Round each large joint of our robot arm runs a ring of 32 countersunk M4 screws. Cover them, so that no dirt collects in the heads and no sleeve catches. A dealer must be able to take the cover off and put it back with bare hands, many times.

The screws lie in a cylindrical seat of Ø144, 11.6 mm wide. On one side it ends at a step up to the housing's Ø150. On the other lies, at two of the three places, a loose plastic ring against which the next housing turns; the cover must not press on it. At the third there is a fixed rim. The cover may stand up to 1 mm proud of the housing. It has to slide over the Ø150 housing to reach its seat.

Expect oil mist, splashes and people's hands. Each arm has three, so 1,500 a year.

It must come off by hand and grip without a fastener, so it is an endless ring of nitrile rubber, which stands oil. It is pressed in a simple mould.

The bore is moulded at Ø142.4 for a seat of Ø144. That stretches it by 1.6 / 142.4 = 1.1%, enough to hold it in place. To pass over the Ø150 housing it stretches by about 5%, which is easy by hand.

The width is 11.6 mm, the same as the seat, so it covers the screws and ends where the seat does. Stretched, it gets no wider, so it doesn't press on the loose ring.

As moulded it is 3.3 mm thick, with an outside of Ø149. On its seat it grows to about Ø150.6 and stands 0.3 mm proud, within the 1 mm allowed. The inner edges have a 0.5 mm chamfer to help it over the step, and the outer ones are broken by 0.3 mm.

CAD program (OpenSCAD, mm):

```openscad
// Large band.

$fn = 360;

LEAD = 0.5;  // lead-in chamfer
EDGE = 0.3;  // broken edge
BAND_SEAT = 3;  // below the barrel's radius
BAND_SUNK = 0.5;
BAND_GRIP = 0.8;  // its bore is moulded so much under the seat's radius
TURNING_GAP = 1.4;

r = 75;
band = 13;
seat_r = r - BAND_SEAT;

top = band - TURNING_GAP;
inside = seat_r - BAND_GRIP;
outside = r - BAND_SUNK;

module band_outline() {
    polygon([
        [inside, LEAD], [inside + LEAD, 0],
        [outside - EDGE, 0], [outside, EDGE],
        [outside, top - EDGE], [outside - EDGE, top],
        [inside + LEAD, top], [inside, top - LEAD]
    ]);
}

rotate_extrude() band_outline();
```
